- Short pipe that joins a pump, valve or gauge to a vacuum chamber's wall; 700 a year.
- Datum: the stub's axis and its inner face, which lies 3.6 mm outside the wall's skin on a KF40 centring ring.
- Outer end: ISO 2861 KF40, for any standard clamp and centring ring.
- Inner end: the same ring, plus four claws. They press on the flange's 15° back, reach 3 mm in from its rim, and stand up to 8.4 mm beyond the datum face.
- The user's clamp needs about 14 mm free behind the outer flange.
- At most 60 mm long.
- Full vacuum inside; 3 kg hung 100 mm beyond the outer face; argon, oxygen plasma, 80 °C.

Both ends seal on the same kind of ring, so I put the same KF40 flange on each: 55 mm outside, rim 3 mm, back at 15°, recess 41.2 x 2.5 mm. The stub can then go in either way round.

The length is 28 mm. From the claws' tops to the back of the outer rim this leaves 28 - 3 - 8.4 = 16.6 mm for the clamp. The 19 mm between the flange roots also lets a turning tool in.

The neck is 44.5 mm outside and 40 inside. The hung load bends it with 29 N x 128 mm, only 1.2 MPa, so the 2.25 mm wall is ample, and 5.25 mm of flange back stays free for clamp and claws.

It is turned from 6061-T6, with both seal faces fine-turned. The metal is left bare for the plasma.

The part in build123d (millimetres):

```python
"""KF40 stub."""

from math import radians, tan
from build123d import *

KF = {40: (55, 41.2, 44.5), 16: (30, 17.2, 20)}
KF_RIM, KF_TAPER, KF_RECESS, STUB_L = 3, 15, 2.5, 28


def flange_root(size):
    """Thickness of a KF flange where its back meets the neck."""
    return KF_RIM + (KF[size][0] - KF[size][2]) / 2 * tan(radians(KF_TAPER))


size = 40

flange, recess, neck = [d / 2 for d in KF[size]]
with BuildPart() as stub:
    with BuildSketch(Plane.XZ):  # an ISO 2861 flange at each end
        Polygon((recess, 0), (flange, 0), (flange, KF_RIM), (neck, flange_root(size)), (neck, STUB_L / 2),
                (size / 2, STUB_L / 2), (size / 2, KF_RECESS), (recess, KF_RECESS), align=None)
        mirror(about=Plane.XZ.offset(-STUB_L / 2))
    revolve(axis=Axis.Z)

result = stub.part
```
